- Lines the hollow shaft of a robot's forearm-roll reducer, so that cables and air tubes don't touch it.
- The bundle is Ø11.6 and is wound ±270° by the joint.
- Datum: output face and roll axis.
- Through hole Ø21, 55 mm long. Its first 5 mm turn with the output face; beyond that the shaft runs at up to 4900 rpm.
- Fixing points: three M3 threads, 7.5 deep, on Ø38. A ring of Ø56 bore surrounds the face.
- At the far end the lining has to reach beyond the shaft and its pulley.
- Indoors, enclosed; some grease. One a robot, 300 a year.

Space is the difficulty: an 11.6 mm bundle in a 21 mm hole, with a gap to a fast shaft and a wall between. A 1 mm gap and a 1.6 mm wall give a tube of Ø19 outside and 15.8 mm inside. The bundle keeps about 2 mm all round.

Acetal can be turned to that wall from rod and has low friction against cable jackets. Drilling the flange finishes the part, and it needs no coating.

With so small a gap the tube must be centred well. A 4 mm long collar of Ø20.92 fits the stretch of the hole that turns with the output, and keeps the thin part off the shaft. The tube reaches 65 mm below the face, 10 mm past the shaft's end.

The flange is Ø48 × 4 mm and sits inside the Ø56 ring. It has three 3.4 mm holes on Ø38. A 1 mm chamfer rounds off the mouth for the cables.

The model, in build123d:

```python
"""J4 sleeve."""

import math
from collections import namedtuple
from functools import cache
from build123d import *

LEAD = 0.5  # lead-in chamfer of seats and spigots
CLEAR = {3: 3.4, 4: 4.5, 5: 5.5, 6: 6.6, 8: 9, 10: 11}
Bolts = namedtuple("Bolts", "count pcd d start")
Hat = namedtuple("Hat", "size hub neck ring thick cup boss rise shaft bore tail inner outer sleeve grams")  # hollow units
HATS = {"J1": Hat(32, 115, 15, 142, 22, 82, 76, 4, 42, 34, 36, Bolts(12, 100, 5, 15), Bolts(12, 132, 5, 15), Bolts(3, 56, 3, 0), 4100),
        "J4": Hat(20, 68, 8, 86, 18, 51, 56, 3, 28, 21, 26, Bolts(8, 62, 4, 22.5), Bolts(12, 79, 3, 15), Bolts(3, 38, 3, 0), 1150)}
DOWN = (Align.CENTER, Align.CENTER, Align.MAX)
CUT = Mode.SUBTRACT


def polar(r, angle, centre=(0, 0)):
    return centre[0] + r * math.cos(math.radians(angle)), centre[1] + r * math.sin(math.radians(angle))


def ring(count, pcd, start=0, centre=(0, 0)):
    return [polar(pcd / 2, start + k * 360 / count, centre) for k in range(count)]


def on(side, level, spots=((0, 0),)):
    """Places on a face that looks toward side ("+X" to "-Z"); spots give the two other coordinates, in the order x, y, z."""
    k, way = "XYZ".index(side[1]), 1 if side[0] == "+" else -1
    normal, first = [way * (i == k) for i in range(3)], (0, 1, 0) if k == 0 else (1, 0, 0)
    return [Location(Plane((*spot[:k], level, *spot[k:]), x_dir=first, z_dir=normal)) for spot in spots]


def corners(points):
    """Points (r, z), with each (r, z, c) opened into a chamfer of c."""
    out = []
    for k, point in enumerate(points):
        for other in (points[k - 1], points[(k + 1) % len(points)]) if len(point) > 2 else (point,):
            share = point[2] / math.dist(point[:2], other[:2]) if len(point) > 2 else 0
            out.append(tuple(p + (q - p) * share for p, q in zip(point[:2], other[:2])))
    return out


def half_section(points):
    return Face(Wire.make_polygon([(r, 0, z) for r, z in corners(points)]))


def drill(places, d, depth):
    with Locations(*places):
        Cylinder(d / 2, depth, align=DOWN, mode=CUT)


def bolts(circle, centre=(0, 0)):
    return ring(circle.count, circle.pcd, circle.start, centre)


def sleeve_section(unit):
    tube, length = unit.bore / 2 - 1, unit.neck + unit.thick + unit.rise + unit.tail + 10
    return [(tube - 1.6, 4, 1), (tube - 1.6, -length, LEAD), (tube, -length, 0.3), (tube, -4), (tube + 0.96, -4, LEAD), (tube + 0.96, 0),
            (unit.sleeve.pcd / 2 + 5, 0, 0.3), (unit.sleeve.pcd / 2 + 5, 4, LEAD)]


def flanged(profile, top, circle, d=0, spots=()):
    """A turned piece with a circle of screw holes, and further holes of d."""
    with BuildPart() as piece:
        revolve(half_section(profile), Axis.Z)
        drill(on("+Z", top, bolts(circle)), CLEAR[circle.d], top)
        if spots:
            drill(on("+Z", top, spots), d, top)
    return piece.part


@cache
def make_j4_sleeve():
    return flanged(sleeve_section(HATS["J4"]), 4, HATS["J4"].sleeve)


result = make_j4_sleeve()
```
